A sealing press has a heated platen that hangs from this part, which itself hangs from a crosshead on springs. Positions are in mm from the platen's middle, y to the rear.

- Platen, 128 × 86, up to 200 °C: 10 below, on ceramic spacers at (±57, ±22), with M3 screws from above.
- Shoulder screws with M5 × 6 threads, inside 12 mm springs: (±42, ±22), from above.
- Float stop (0, 0) and contact pin (14, 0): M3, from above.
- Thermal cut-out on the platen at (8, 35): flange 31 × 8, body 16 across and 12 high, leads to the rear.
- Heater leads: tied at (−17, 66), clear of an 8 mm lead screw at (0, 85).

The springs press with up to 150 N in all. We estimate 105 °C in this part, still to be tested; the less heat it picks up, the better. 1,000 a year.

Heat and threads shape this plate more than strength does. It is laser-cut from 6 mm 6061-T6, then drilled and tapped. Six millimetres gives the shoulder screws their full M5 thread.

The surface stays bright, as bare aluminium takes up little of the platen's radiant heat. The hotter platen grows more than this plate: 61 mm × 23.6 × 10⁻⁶ × 95 K = 0.14 mm at the spacers. The 3.4 mm holes give their M3 screws 0.2 mm to move.

The springs push 15 mm inside the spacers, so the middle bends under 75 N × 15 mm = 1.1 N m. Its narrowest section, 66 × 6 mm, sees about 3 MPa.

The cut-out is taller than the 10 mm gap, so a notch 34 mm wide, open to the rear, clears its body and leads. Beside it an 8 mm wide tongue carries the heater leads back. Its end widens to 13 mm, which keeps the cable tie from slipping off.

The part in build123d (millimetres):

```python
"""Backing plate. Left bright, and stood off the platen on ceramic spacers; the head's leads are tied to its tongue."""

from build123d import *

UP = (0, 0, 1)
UNDER = (Align.CENTER, Align.CENTER, Align.MAX)
CUT = Mode.SUBTRACT
CLEAR = {2: 2.4, 3: 3.4, 4: 4.5, 5: 5.5}


def sides(*points):
    """The points, then their mirror images across the middle plane."""
    return [(s * x, *rest) for s in (1, -1) for x, *rest in points]


def corners(x, y, at=(0, 0)):
    return [(at[0] + u, at[1] + v) for u, v in sides((x, -y), (x, y))]


def facing(way, points):
    return [Location(Plane(p, z_dir=way)) for p in points]


def level(z, points, way=UP):
    return facing(way, [(x, y, z) for x, y in points])


platen_size = (128, 86)
backing_t = 6
head_corner = 4
platen_back = platen_size[1] / 2
clamp_screws = corners(57, 22)
posts = corners(42, 22)
cutout_at, cutout_notch, tongue_x, tongue_to = (8, platen_back - 8), 34, -17, 74
contact_at = (14, 0)


def holes(d, places, deep=None):
    with Locations(*places):
        Hole(d / 2) if deep is None else Cylinder(d / 2, deep, align=UNDER, mode=CUT)


with BuildPart() as plate:
    with BuildSketch():
        RectangleRounded(*platen_size, head_corner)
        with Locations((cutout_at[0], platen_back)):
            RectangleRounded(cutout_notch, cutout_notch, 3, mode=CUT)
        with Locations((tongue_x, tongue_to)):
            Rectangle(8, tongue_to - platen_back, align=(Align.CENTER, Align.MAX))
            RectangleRounded(13, 5, 2, align=(Align.CENTER, Align.MAX))
    extrude(amount=backing_t)
    holes(CLEAR[3], level(0, clamp_screws))
    holes(5, level(0, posts))
    holes(3, level(0, [contact_at, (0, 0)]))

result = plate.part
```
